Here is the rear half of a toy robot's right forearm and fist. It closes on a front half, which carries a gun, in the plane of the elbow's axis. Measure from that axis and the middle of the upper arm.

The upper arm ends in a knuckle 14 mm wide and 15.5 in radius, with a flat 9 mm below the axis. A 10 mm trunnion reaches out to 12 mm on each side. A rubber ring, 10 x 2 mm, sits on each at 8.6 mm. Squeezed by a fifth, the rings hold any pose with 0.3 N m. The arm's shank rises from the knuckle and reaches 13 mm behind the axis.

The elbow goes from straight to 60 degrees forward; this half stops it when straight. The front half has 5.4 mm bosses 17.5 below the axis, 1 outboard, and 89 below, 6 outboard. They end 2 mm in front of the joint plane and take 2.6 x 8 mm tapping screws. Above height 14 the forearm turns inside a sleeve 41 wide and 44 deep. Pull along the arm: 90 N. Steel look; 60,000 a year.

Half a limb with bearing seats open at the joint plane is a plain two-part injection moulding, in 2 mm ABS sprayed silver.

Each trunnion lies in a rib 3.4 mm wide. The ring's seat is 13.2 mm across, that is 10 + 2 x 2 x 0.8, which gives the squeeze. Beside it a lip closes to 10.2 mm and takes the arm's pull. At the wall, though, each rib is 3.8 mm thick, where a 2 mm skin bears about 1.2 mm without a sink mark, and silver paint would show it. So a groove 4 mm wide and 0.8 mm deep runs down the outer face behind each rib, through the raised plate, and the sink falls on the groove's floor, where it does not show.

The rings push the two halves apart. The upper screw is therefore only 17.5 mm below the axis, in an 8.6 mm well with webs beside it. The second screw is in the fist. Both go in from behind.

A slot 14.9 mm wide lets the shank through. A rib, its top 9 mm below the axis, meets the knuckle's flat when the arm is straight. At 2.6 mm thick it too would leave a sink mark, on the raised plate outside, where the skin is 2.9 mm thick. It is therefore 1.7 mm thick at the wall, just under six tenths of that skin, and the upper well's web backs it from below.

The limb's top is domed, so it can turn inside the sleeve. Three grooves, 0.8 mm deep, mark the fingers.

The model, in CadQuery:

```python
"""Right forearm back. The origin is the middle of the robot's shoulder axis, and +y is behind: the elbow's axis lies at y = 0, z = -62, and the middle of the upper arm at x = -110."""

import math
import cadquery as cq

WALL = 2.0
GROOVE = 0.8
LOW_RELIEF = 0.9
PIN_DRAFT, CORE_DRAFT, SHELL_DRAFT = 0.7, 0.6, 1.5
ROOT_R = 0.8
SECTIONS = 24  # sections of a loft
PLAY = 0.2
CLEAR_D = 2.9
BOSS_D = 5.4
WELL_D = 8.6
WELL_BORE = 5.8
REGISTER = 1.2
WEB = 1.2
SEAT = -2  # the y at which a front boss meets its well
ELBOW_X, ELBOW_Z = -110, -62  # from the middle of the shoulder axis
ARM_WIDE = 14
ARM_SHANK = (-1, 13)
KNUCKLE_R = 15.5
TRUNNION_D = 10
RING_CORD = 2
ELBOW_STOP = 9
RING_X, RING_SQUEEZE = ARM_WIDE / 2 + 1.6, 0.2  # fitted dry, the two rings hold 0.3 N m, five times what the levelled gun asks
ELBOW_SCREW_Z = ELBOW_Z - 17.5  # close to the rings, which push the forearm's halves apart

# Smooth bodies along Z. Rows: z, x from, x to, depth, fullness (2 an ellipse, 5 nearly square).
# Each end is closed by (length, roundness from the front: 1 a dome and 0.2 nearly square, fullness from the side).
RIGHT_FOREARM = (
    (
        (-140, -131, -103, 14, 2.2), (-120, -132, -102, 15, 2.2), (-106, -133, -97, 18, 2.3),
        (-90, -133, -93, 20, 2.4), (-75, -131, -91, 20, 2.6), (-43, -129, -91, 19, 2.6),
    ),
    (6, 0.5, 2), (19, 0.45, 2),
)
RIGHT_FIST = (((-174, -136, -97, 19, 4), (-126, -135, -95, 19, 4)), (9, 0.2, 2.5), (12, 0.25, 2.2))
SCREWS = ((-111, ELBOW_SCREW_Z), (-116, -151))
FOREARM_PLATE = (-123, -100, -77, -64)
FOREARM_RINGS = ((-114.5, 15, -101), (-115.5, 13.5, -108), (-116.5, 12, -115), (-117, 11.5, -121))  # middle, half width, height
FINGERS = ((-126, -117, -108), -170, -158)  # the x of each groove, its foot and its top


def tan(a):
    return math.tan(math.radians(a))


def slab(x0, x1, z0, z1, y0, y1, draft=0):
    """A rectangle extruded from y0, where it has its size, to y1; it narrows by the draft (widens, if that is negative)."""
    wide, high = x1 - x0, z1 - z0
    base = cq.Workplane("XZ", origin=((x0 + x1) / 2, y0, (z0 + z1) / 2)).rect(wide, high)
    if not draft:
        return base.extrude(y0 - y1)
    less = 2 * abs(y1 - y0) * tan(draft)
    return base.workplane(offset=y0 - y1).rect(wide - less, high - less).loft(ruled=True)


def turned(plane, x, z, profile):
    """A profile of (diameter, level) pairs, revolved about the local x axis of the plane. It is closed over the axis."""
    points = [(profile[0][1], 0), *((w, d / 2) for d, w in profile), (profile[-1][1], 0)]
    return cq.Workplane(plane, origin=(x, 0, z)).polyline(points).close().revolve(360, (0, 0, 0), (1, 0, 0))


def eased(rows, count):
    """Rows at even steps on curves through the given ones, which never overshoot."""
    steps = [math.hypot(b[0] - a[0], max(abs(v - u) for u, v in zip(a[1:-1], b[1:-1]))) for a, b in zip(rows, rows[1:])]
    rates = [[(v - u) / h for u, v in zip(a, b)] for a, b, h in zip(rows, rows[1:], steps)]
    slopes = [rates[0], *([2 * p * q / (p + q) if p * q > 0 else 0 for p, q in zip(a, b)] for a, b in zip(rates, rates[1:])), rates[-1]]
    out = []
    for i in range(count):
        s, k = i * sum(steps) / (count - 1), 0
        while k < len(steps) - 1 and s > steps[k]:
            s, k = s - steps[k], k + 1
        t, h = s / steps[k], steps[k]
        out.append(
            tuple(
                (1 + 2 * t) * (1 - t) ** 2 * a + t * (1 - t) ** 2 * h * p + t * t * (3 - 2 * t) * b + t * t * (t - 1) * h * q
                for a, b, p, q in zip(rows[k], rows[k + 1], slopes[k], slopes[k + 1])
            )
        )
    return out


def stations(form, wall):
    """Rows (z, x from, x to, depth, fullness), wall inside the outer face, with the ends closed."""
    rows, start, end = form
    near = [(rows[max(k - 1, 0)], rows[min(k + 1, len(rows) - 1)]) for k in range(len(rows))]
    rows = [
        (r[0], *(r[i] + way * wall * math.hypot(1, (b[i] - a[i]) / (b[0] - a[0])) for i, way in ((1, 1), (2, -1), (3, -1))), r[4])
        for r, (a, b) in zip(rows, near)
    ]
    for way, (length, round_, full) in ((1, start), (-1, end)):
        (z, x0, x1, deep, n), *rest = rows[::way]
        lean, ends = deep * tan(2 * SHELL_DRAFT), []
        for f in (-0.7 / deep, 0.03, 0.1, 0.2, 0.35, 0.5, 0.65, 0.78, 0.88, 0.95, 0.985, 1):
            half = (x1 - x0) / 2 * ((max(f, -0.03) + 0.08) / 1.08) ** round_
            rise = (length - wall - lean) * (1 - (1 - max(f, 0) ** full) ** (1 / full)) + lean * f
            ends.append((z + way * (wall + rise), (x0 + x1) / 2 - half, (x0 + x1) / 2 + half, deep * f, n))
        rows = (ends + rest)[::way]
    return eased(rows, SECTIONS)


def arch(n, count=12):
    """Evenly spaced points over the upper half of a unit superellipse, and their spacing."""
    turns = [k * math.pi / 300 for k in range(1, 300)]
    fine = [1 + 0j, *(complex(math.copysign(abs(math.cos(t)) ** (2 / n), math.cos(t)), math.sin(t) ** (2 / n)) for t in turns), -1 + 0j]
    run = [0]
    for a, b in zip(fine, fine[1:]):
        run.append(run[-1] + abs(b - a))
    points = [fine[0]]
    for k in range(1, count):
        s = run[-1] * k / count
        i = next(i for i in range(len(fine) - 1) if run[i + 1] > s)
        points.append(fine[i] + (fine[i + 1] - fine[i]) * (s - run[i]) / (run[i + 1] - run[i]))
    return [*points, fine[-1]], run[-1] / count


def skin(form, wall=0.0, past=1.0):
    """The back half of a form, wall inside its outer face, lofted from a little past the parting. Its flanks lean in by the draft."""
    wires = []
    for z, x0, x1, deep, n in stations(form, wall):
        half, high, (curve, step) = (x1 - x0) / 2, deep + past, arch(n)
        lean = min(high * tan(SHELL_DRAFT), half / 2)
        points = [cq.Vector((x0 + x1) / 2 + p.real * (half - lean * p.imag), p.imag * high - past, z) for p in curve]
        ways = [cq.Vector(-lean * step, way * high * step, 0) for way in (1, -1)]
        curved = cq.Edge.makeSpline(points, tangents=ways, parameters=list(range(len(points))), scale=False)
        wires.append(cq.Wire.assembleEdges([curved, cq.Edge.makeLine(points[-1], points[0])]))
    return cq.Workplane(obj=cq.Solid.makeLoft(wires))


def bodies(wall=0.0):
    """The halves of the forearm and the fist as one solid."""
    return skin(RIGHT_FOREARM, wall, 1 + wall / 4).union(skin(RIGHT_FIST, wall, 1 + wall / 4 + 1 / 5))


def rib(x0, x1, z0, z1, level=0.0):
    """A rib with that section at its top, which runs from the level out to the wall."""
    return slab(x0, x1, z0, z1, level, 70, -PIN_DRAFT)


def well(x, z):
    """A well whose tip takes the front boss and lines the halves up."""
    top = SEAT - REGISTER
    return turned("YZ", x, z, [(WELL_D, top), (WELL_D + 2 * (70 - top) * tan(PIN_DRAFT), 70)])


def well_bore(x, z, seat, deep):
    """The socket for a boss, with its lead-in; the screw's clearance hole; and the way for its head and the driver."""
    socket, floor = BOSS_D + PLAY, seat + WALL
    mouth = [(socket + 0.6, seat - REGISTER - 0.1), (socket, seat - REGISTER + 0.4), (socket, seat)]
    return turned("YZ", x, z, [*mouth, (CLEAR_D, seat), (CLEAR_D, floor), (WELL_BORE, floor), (WELL_BORE + 2 * deep * tan(PIN_DRAFT), floor + deep)])


x, half = ELBOW_X, ARM_WIDE / 2
beyond = slab(-600, 600, -600, 600, 0, -200)  # all that lies on the other side of the parting
middle_of_wall = skin(RIGHT_FOREARM, WALL / 2).val()
envelope = bodies(WALL / 2).union(beyond)  # bosses and ribs end inside the wall
limb_floor = skin(RIGHT_FOREARM, GROOVE)
fist_floor = skin(RIGHT_FIST, GROOVE)

plate = slab(*FOREARM_PLATE, 2, 80).edges("|Y").fillet(1.5).intersect(skin(RIGHT_FOREARM, -LOW_RELIEF))
part = bodies().union(plate)
for middle, wide, z in FOREARM_RINGS:
    part = part.cut(slab(middle - wide, middle + wide, z, z + 1.6, 2, 80).cut(limb_floor))
gaps, foot, top = FINGERS
for u in gaps:
    part = part.cut(slab(u, u + 1.4, foot, top, 2, 80).cut(fist_floor))
part = part.cut(bodies(WALL)).cut(beyond)

# the elbow's stop and bearings
screw_x, screw_z = SCREWS[0]
ribs = well(screw_x, screw_z).union(rib(screw_x - WEB / 2, screw_x + WEB / 2, screw_z - 7, screw_z + 7, 0.5))
for way in (-1, 1):
    ribs = ribs.union(rib(*sorted((x + way * (half + 0.6), x + way * (half + 4))), ELBOW_Z - 12, ELBOW_Z + 9.5))
part = part.union(ribs.intersect(envelope))


def rooted(edge):
    """Whether an edge is the root of a boss or rib, or an upright corner between the elbow's well and its web."""
    at = edge.positionAt(0.5)
    if not (-90 < at.z < -50 and at.y > 1 and middle_of_wall.isInside(at)):
        return False
    return abs(edge.tangentAt(0.5).y) < 0.9 or math.hypot(at.x - screw_x, at.z - screw_z) < 5


part = part.edges().filter(rooted).fillet(ROOT_R)

# the rib under the knuckle, thin enough at the wall to leave no sink mark on the raised plate
stop_top = ELBOW_Z - ELBOW_STOP
elbow_stop = slab(x - half - 2, x + half + 2, stop_top - 1.7, stop_top, KNUCKLE_R * 1.2, 0, CORE_DRAFT)
part = part.union(well(*SCREWS[1]).union(elbow_stop).intersect(envelope))

for u, z in SCREWS:
    part = part.cut(well_bore(u, z, SEAT, 100))

# the slot for the upper arm, and the seats of the trunnions, whose lips shut in the dry rubber rings
slot = slab(x - half - 0.45, x + half + 0.45, -100, 0, -2, 30, CORE_DRAFT).intersect(
    slab(x - 10, x + 10, ELBOW_Z + 3, ELBOW_Z + 24, -1, ARM_SHANK[1] + 0.4)
)
part = part.cut(slot)
squeezed, lip = TRUNNION_D + 2 * RING_CORD * (1 - RING_SQUEEZE), RING_X + 1.15
for way in (-1, 1):
    seat = turned(
        "XZ", 0, ELBOW_Z,
        [(squeezed, x + way * half), (squeezed, x + way * lip), (TRUNNION_D + PLAY, x + way * lip), (TRUNNION_D + PLAY, x + way * (half + 5))],
    )
    part = part.cut(seat)
room = turned("XZ", 0, ELBOW_Z, [(2 * KNUCKLE_R + 0.5, x - half - 0.2), (2 * KNUCKLE_R + 0.5, x + half + 0.2)]).cut(
    slab(x - 10, x + 10, ELBOW_Z - 30, ELBOW_Z - ELBOW_STOP + 0.05, -30, 30)
)
part = part.cut(room)

# behind each trunnion's rib, a groove on whose floor the sink falls
for way in (-1, 1):
    groove = slab(*sorted((x + way * (half + 0.3), x + way * (half + 4.3))), ELBOW_Z - 16, ELBOW_Z + 10.5, 2, 80)
    part = part.cut(groove.cut(limb_floor))

result = part
```
